- Carries a pair of front wheels, side by side, on the fixed axle end of a walk-behind glazing robot.
- Datum: the midplane between the two wheels.
- Each wheel has a 4 mm steel disc flush with one side of its 95 mm wide tyre. The disc has a 90.5 mm centre hole and five 13.5 mm holes on a 130 mm circle. The tyres need at least 10 mm between them.
- Journal: 40 mm. It takes two taper roller bearings 32008 (40 x 68 x 19, cup 14.5 wide), with a spacer and shims between their cones.
- A 50 x 68 x 8 shaft seal closes the inner end, and a push-in cap for a 68 mm bore the outer end.
- Load: 12 kN on the pair, and all of it on one wheel over a kerb. About 53 rpm.
- Rain and grit.
- 300 a year.

Both discs bolt against one central flange, so a single set of bolts holds the pair. Because the discs lie flush with the tyres, the flange's thickness is also the gap between them: 15 mm. The flange is 160 mm across for the 130 mm bolt circle, and the 90 mm body centres both discs.

One wheel's centre lies 55 mm from the midplane, so a kerb puts 12 kN x 55 mm = 0.66 kN·m on the bearings. The hub is therefore 120 mm long, with a bearing towards each end.

Each seat is 28 mm deep, for 19 mm of bearing and 8 mm of seal with 1 mm to spare. The seats are 67.94 mm, so the cups press in, and the 58 mm bore between them leaves a shoulder for each cup. The wall round the seats is 11 mm.

C45 is turned from a sawn billet in two chuckings, then drilled. At 300 a year a forging die has little to save.

CAD program (build123d, mm):

```python
"""Hub."""

import math
from build123d import *

def polar(r, degrees, centre=(0, 0)):
    return (centre[0] + r * math.cos(math.radians(degrees)), centre[1] + r * math.sin(math.radians(degrees)))


def circle_of(d, count, start=0):
    return [polar(d / 2, start + 360 * k / count) for k in range(count)]


LEAD = 1  # lead-in chamfers
CLEAR = {3: 3.4, 4: 4.5, 5: 5.5, 6: 6.6, 8: 9, 10: 11, 12: 13.5, 20: 21, 24: 25}  # clearance holes
BEARING_OD = 68
BEARING_SEAT = 28
BEARING_BACKING_D = 58
BEARING_BORE = BEARING_OD - 0.06  # the cups are pressed in
HUB_D, HUB_L, HUB_FLANGE_D, HUB_FLANGE_T = 90, 120, 160, 15
WHEEL_BOLTS = circle_of(130, 5, 90)


def outline(corners):
    """A face, anticlockwise through sharp corners (a, b), rounded corners (a, b, r) and lobes."""
    count = len(corners)
    centres, radii = [Vector(*c[:2]) for c in corners], [c[2] if len(c) == 4 else 0 for c in corners]
    sides = []
    for k in range(count):
        j = (k + 1) % count
        span = centres[j] - centres[k]
        out = span.normalized().rotate(Axis.Z, -math.degrees(math.acos((radii[k] - radii[j]) / span.length)))
        sides.append([centres[k] + out * radii[k], centres[j] + out * radii[j]])
    ways = [(b - a).normalized() for a, b in sides]
    edges = []
    for k, corner in enumerate(corners):
        if len(corner) == 3:
            back = corner[2] * math.tan(math.radians(ways[k - 1].get_angle(ways[k])) / 2)
            sides[k - 1][1], sides[k][0] = centres[k] - ways[k - 1] * back, centres[k] + ways[k] * back
    for k, corner in enumerate(corners):
        if len(corner) > 2:
            edges.append(Edge.make_tangent_arc(sides[k - 1][1], ways[k - 1], sides[k][0]))
        edges.append(Edge.make_line(*sides[k]))
    return Face(Wire(edges))


def turned(profile):
    """The half section (r, z) of a round piece, ready to revolve about z."""
    return Plane.XZ * outline(profile)


def seated_profile(od, length, bore, steps):
    """A tube about z = 0 with the same seats (diameter, depth) in both ends, the widest first."""
    half, end, reached = length / 2, [(steps[0][0] / 2 + LEAD, 0)], LEAD
    for d, depth in steps:
        end += [(d / 2, reached), (d / 2, depth)]
        reached = depth
    end.append((bore / 2, reached))
    outside = [(od / 2 - LEAD, -half), (od / 2, LEAD - half), (od / 2, half - LEAD), (od / 2 - LEAD, half)]
    return outside + [(r, half - z) for r, z in end] + [(r, z - half) for r, z in end[::-1]]


def holes(points, d):
    """Through holes along z."""
    with Locations(*[tuple(p) for p in points]):
        Hole(d / 2)


HUB_SEATS = seated_profile(HUB_D, HUB_L, BEARING_BACKING_D, [(BEARING_BORE, BEARING_SEAT)])
HUB_PROFILE = HUB_SEATS[:2] + [(HUB_D / 2, -HUB_FLANGE_T / 2), (HUB_FLANGE_D / 2, -HUB_FLANGE_T / 2), (HUB_FLANGE_D / 2, HUB_FLANGE_T / 2), (HUB_D / 2, HUB_FLANGE_T / 2)] + HUB_SEATS[2:]

with BuildPart() as hub:
    revolve(turned(HUB_PROFILE), Axis.Z)
    holes(WHEEL_BOLTS, CLEAR[12])

result = hub.part
```
